The scrubbing deck of a floor robot is guided by two parallel links and moved by a lift motor. One upright post joins them to the deck. Datum: centre of the post's foot on the deck; x across, y along the robot, z up, in mm.

- Foot: two M6 screws from below at x ±20, reaching 12 in; two 4 mm dowels, 8 deep, at (10, 8) and (−10, −8).
- Links: bush faces 60.6 apart across x. Their pivot screws have M6 threads 11 long, at z 79.5 and 121.5 on both sides.
- Motor fork: seat at z 133, two M6 screws at (20, 8) and (−20, −8), reaching 11 in. It pushes or pulls up to 750 N.
- Brush drag: 100 N at the floor, 74 below the foot.
- The post rises into an opening of 66 × 48.
- Wet surroundings.
- Yearly number: 2,000.

Two faces 60 mm apart have to carry pivots, so a solid 60 × 30 mm flat bar already has the right shape. It is sawn to 133 mm, then drilled and tapped in a jig. Aluminium 6061-T6 keeps the moving deck light, and anodising protects it from the water.

The drag acts 195.5 mm below the upper pivots, and the pivots are 42 mm apart. The lower pair therefore takes 100 × 195.5 / 42 = 465 N, about 233 N per screw. Threads 13 mm deep hold that easily.

The fork's threads pass the upper pivots' threads inside the bar. With the fork's screws 8 mm off the middle, 2 mm of metal stays between them.

The bar leaves 0.3 mm to the bush face on each side. Its 2 mm corner radii lead the links on at assembly.

The model, in CadQuery:

```python
"""Long tower: the upright post. Here z = 0 is the floor, so the centre of the post's foot lies at z = 74."""

import cadquery as cq

DOWEL_D = 4
DOWEL_IN = 8
LINK_DROP = 22.5
PIVOTS_Z = (176, 218)
BAR_W = 60
BAR_D = 30
BAR_R = 2
TOWER_TOP = 207
TOWER_HOLE = 20
DECK_TOP = 74
BOTH = (1, -1)
PITCH = {3: 0.5, 4: 0.7, 5: 0.8, 6: 1, 8: 1.25, 10: 1.5}


def blind(seats, d, depth):
    """A thread of that depth, with the tap drill's hole three pitches deeper."""
    return seats.cboreHole(d - PITCH[d], d, depth, depth + 3 * PITCH[d])


foot = DECK_TOP

bar = (
    cq.Workplane("XY", origin=(0, 0, foot))
    .box(BAR_W, BAR_D, TOWER_TOP - foot, centered=(True, True, False))
    .edges("|Z")
    .fillet(BAR_R)  # the round corners lead the links on
)

# pivot holes in both sides
for side in (">X", "<X"):
    seats = bar.faces(side).workplane(origin=(0, 0, 0)).pushPoints([(0, z - LINK_DROP) for z in PIVOTS_Z])
    bar = blind(seats, 6, 13)

# dowel holes in the foot, where the workplane's y points to -y
bar = (
    bar.faces("<Z")
    .workplane(origin=(0, 0, 0))
    .pushPoints([(s * TOWER_HOLE / 2, -s * 8) for s in BOTH])
    .hole(DOWEL_D, DOWEL_IN + 1)
)

# clevis screws in the top
bar = blind(bar.faces(">Z").workplane(origin=(0, 0, 0)).pushPoints([(s * TOWER_HOLE, s * 8) for s in BOTH]), 6, 13)

# screws in the foot
bar = blind(bar.faces("<Z").workplane(origin=(0, 0, 0)).pushPoints([(-TOWER_HOLE, 0), (TOWER_HOLE, 0)]), 6, 15)

result = bar
```
